This is the conductor of a 2.2 kW induction motor's rotor: bars through a laminated core, joined at both ends. Datum: the core's front face, on the shaft axis.
- Core: 109.3 mm across and 80 long, with 28 closed slots from radius 34 to 53.8, about 74 mm² each, twisted by 10° over the length.
- Shaft: up to 42 mm across next to the core.
- End windings: inside diameter 115 mm.
- A fixed bearing hub starts 20 mm behind the core's rear face.
- Four poles, so the current in the end joints is about 2.25 times that in a bar.
- The finished rotor turns at 1,415 rpm and must be balanced.
- The only casting alloy in the shop is A380.
- Yearly need: 300.

A380 conducts poorly, so every slot is filled and the end rings are heavy. I die-cast bars and rings in one shot into the stacked core, which leaves no joints to heat up.

Each ring runs from 54 to 108.5 mm across and is 17 mm thick, which leaves 3 mm to the bearing hub. Its section is about 365 mm², five times a bar's, for 2.25 times the current.

A solid ring that size would freeze last in its middle and draw porosity. Two grooves, 10.5 mm deep, divide it into walls of 6.5 mm, the same as the web under them. The grooves also take the balancing weights. The ring's bore and rim have 1.5° of draft and the groove walls 2.4°, so the die comes off along the axis.

The model, in FreeCAD:

```python
"""Rotor cage."""

import FreeCAD as App
import Part
from FreeCAD import Vector
from math import pi, radians, sin, tan

CORE_L = 80
BARS = 28
BAR_FROM = 34
BAR_TO = 53.8
ROTOR_TOOTH = 6
SKEW = 10
RING_BORE, RING_D, RING_T, RING_WALL = 54, 108.5, 17, 6.5
RING_GROOVE = ((RING_D - RING_BORE) / 2 - 3 * RING_WALL) / 2  # two keep the walls even, and take the balancing weights

ORIGIN = Vector(0, 0, 0)
X_AXIS = Vector(1, 0, 0)
Z_AXIS = Vector(0, 0, 1)


def rounded(corners):
    """A polygon of (u, v, radius)."""
    points = [Vector(c[0], c[1], 0) for c in corners]
    stops = []
    for i, corner in enumerate(points):
        if len(corners[i]) < 3:
            stops.append([corner])
            continue
        radius = corners[i][2]
        back = (points[i - 1] - corner).normalize()
        ahead = (points[(i + 1) % len(points)] - corner).normalize()
        half_angle = back.getAngle(ahead) / 2
        setback = radius / tan(half_angle)
        middle = corner + (back + ahead).normalize() * (radius / sin(half_angle) - radius)
        stops.append([corner + back * setback, middle, corner + ahead * setback])

    edges = []
    for previous, stop in zip(stops[-1:] + stops, stops):
        edges.append(Part.makeLine(previous[-1], stop[0]))
        if len(stop) == 3:
            edges.append(Part.Arc(*stop).toShape())
    return Part.Wire(edges)


def turned(profile):
    """The solid of revolution of (r, z, radius)."""
    face = Part.Face(rounded(profile)).rotated(ORIGIN, X_AXIS, 90)
    return face.revolve(ORIGIN, Z_AXIS, 360)


def rotor_bars():
    """Pear-shaped, between parallel teeth."""
    side = [(r, r * tan(pi / BARS) - ROTOR_TOOTH / 2) for r in (BAR_FROM, BAR_TO)]
    section = rounded([(r, way * half, 0.75 * half) for way in (-1, 1) for r, half in side[::-way]])
    sweep = Part.BRepOffsetAPI.MakePipeShell(Part.makePolygon([ORIGIN, Vector(0, 0, CORE_L)]))
    sweep.setAuxiliarySpine(Part.makeHelix(360 / SKEW * CORE_L, CORE_L, 1), True, 0)
    sweep.add(section)
    sweep.build()
    sweep.makeSolid()
    bar = sweep.shape()
    return [bar.rotated(ORIGIN, Z_AXIS, i * 360 / BARS) for i in range(BARS)]


def cage_rings():
    lean = RING_T * tan(radians(1.5))
    profile = [(RING_BORE / 2, 0), (RING_BORE / 2 + lean, RING_T, 1)]
    for r in (RING_BORE / 2 + RING_WALL, RING_D / 2 - RING_WALL - RING_GROOVE):
        profile += [(r - lean, RING_T, 1), (r, RING_WALL, 1.5), (r + RING_GROOVE, RING_WALL, 1.5), (r + RING_GROOVE + lean, RING_T, 1)]
    ring = turned(profile + [(RING_D / 2 - lean, RING_T, 1), (RING_D / 2, 0)])
    return [ring.rotated(ORIGIN, X_AXIS, 180), ring.translated(Vector(0, 0, CORE_L))]


bottom, top = cage_rings()
result = bottom.multiFuse([top] + rotor_bars())
Part.show(result)
```
